Three deployment switches tell a CubeSat that it has left its deployer. Each needs a pin that carries the movement from the rail's end to the switch inside.

Measured inward from the rail's end: a reamed hole of 2.6 mm runs through the first 7 mm, in aluminium. The switch's button, 2 mm across, lies on the same axis, at 10 mm when pressed and 8.5 mm when free. Behind the hole there is room 5 mm across.

Stowed, the deployer holds the pin flush with the rail's end for months. On release the switch's own spring, 1.5 N, must push it out by 1.5 mm, and the pin must not get lost. It works in vacuum, so no grease. Nine a year.

A pin that sticks leaves the satellite dead, so free sliding without grease decides the material: acetal, against the aluminium hole. It is round throughout and is turned from bar, parted, then faced on its collar.

The shaft is 2.5 mm in the 2.6 mm hole. With 7 mm of guide, that play lets it tilt by less than 1°.

Its length is 10 mm, which puts the tip flush with the rail's end while the button is pressed. A collar, 4 mm across and 1.5 mm thick, covers the 2 mm button and is too wide for the hole. Pressed, it stands 1.5 mm behind the hole's inner end, so it allows just the switch's travel and then keeps the pin captive. The tip has a 0.3 mm chamfer, which also leads it into the hole from inside.

The part in OpenSCAD (millimetres):

```openscad
// Plunger.

$fn = 96;

SWITCH_TRAVEL = 1.5;
FOOT = 7;
PLUNGER_D = 2.6;
COLLAR = [4, 1.5];

// Origin on the switch's button; its tip lies flush with the rail's end while it is pressed.
module plunger() {
    r = PLUNGER_D / 2 - 0.05;
    d = COLLAR[0];
    t = COLLAR[1];
    length = t + SWITCH_TRAVEL + FOOT;

    rotate_extrude()
        polygon([
            [0, 0], [d / 2, 0], [d / 2, t], [r, t],
            [r, length - 0.3], [r - 0.3, length], [0, length]
        ]);
}

plunger();
```
